- Closes a dry chamber round a circuit board, in the wet belly housing of a washing drone.
- Axes: x to the left, y rearward, z up, in the aircraft's coordinates.
- Chamber mouth: plane z 164.5, facing down; outside x -49.5 to 34.5, y 40 to 77.6; wall 1.6 mm.
- Bosses for 2.2 mm tapping screws beside the mouth: -52, 54 and 37, 58.
- Two sealed sockets on the board reach down to z 159 and must be plugged from outside with the chamber shut. Bodies: x -45.4 to -37, y 48 to 57; x -2.4 to 6, y 66.5 to 73.5.
- Load: only the push and pull of the plugs.
- Splash and standing damp.
- One per aircraft, 100 a year.

A flat plate cut from sheet would close the mouth, but the sealant would hold only on the wall's 1.6 mm edge. Sintering gives plate and lip together in PA12, laid flat in the powder.

The plate is 1.5 mm thick and follows the chamber's outline. A 2 mm lip enters the mouth with 0.25 mm of play all round, which centres the cover and gives the silicone a second face to hold.

The two socket openings are 0.15 mm larger than the bodies on every side. That gap is narrow enough for silicone to bridge. The sockets stand 4 mm out below the plate, so a plug's latch can be reached.

Two round ears of 6 mm carry the screws outside the wall, so no screw hole leads into the dry room.

The model, in CadQuery:

```python
"""Well cover. The board's two sealed sockets stand out through it, so servo and valve are plugged and unplugged with the well shut."""

import cadquery as cq

PCB = 1.6
PAYLOAD_BOARD_AT = (-19, 58.5, 178)
PAYLOAD_SOCKETS = {"supply": (28, 1.5, 0), "servo": (-21, 6, None), "valve": (22, -11.5, None)}
SEALED_POLES = {"servo": 3, "valve": 2}
SEALED_PITCH = 2
SEALED_X = (-5.4, 3)
SEALED_H = 17.4
SEALED_END = 2.5
WELL_X, WELL_Y, WELL_Z, WELL_WALL, WELL_COVER, WELL_SCREWS = (-49.5, 34.5), (40, 77.6), 164.5, 1.6, 1.5, [(-52, 54), (37, 58)]  # the payload board's dry room
CLEAR = {2.2: 2.5, 2.9: 3.3, 3: 3.4, 4: 4.5}


def rounded(x, y, z, r, height):
    return (
        cq.Workplane("XY", origin=((x[0] + x[1]) / 2, (y[0] + y[1]) / 2, z))
        .rect(x[1] - x[0], y[1] - y[0])
        .extrude(height)
        .edges("|Z")
        .fillet(r)
    )


def span(size):
    return -size / 2, size / 2


def well(z, r, height, inset=0):
    x, y = [(a + inset, b - inset) for a, b in (WELL_X, WELL_Y)]
    return rounded(x, y, z, r, height)


def sealed_body(poles, inset=0):
    """The body of a JST JWPF socket."""
    return rounded(
        (SEALED_X[0] + inset, SEALED_X[1] - inset),
        span((poles - 1) * SEALED_PITCH + 2 * (SEALED_END - inset)),
        0,
        1.2 - inset,
        -SEALED_H,
    )


floor = WELL_Z - WELL_COVER
rim_inset = WELL_WALL + 0.25
screws = cq.Workplane("XY", origin=(0, 0, floor)).pushPoints(WELL_SCREWS)

cover = (
    well(floor, 2.5, WELL_COVER)
    .union(well(WELL_Z, 2.5 - rim_inset, 2, rim_inset))
    .cut(well(WELL_Z, 0.5, 2, 3))
    .union(screws.circle(6 / 2).extrude(WELL_COVER))
    .cut(screws.circle(CLEAR[2.2] / 2).extrude(WELL_COVER))
)

# the board hangs face down, so its y runs against the well's
board_x, board_y, board_z = PAYLOAD_BOARD_AT
for name, poles in SEALED_POLES.items():
    x, y = PAYLOAD_SOCKETS[name][:2]
    cover = cover.cut(sealed_body(poles, inset=-0.15).translate((board_x + x, board_y - y, board_z - PCB)))

result = cover
```
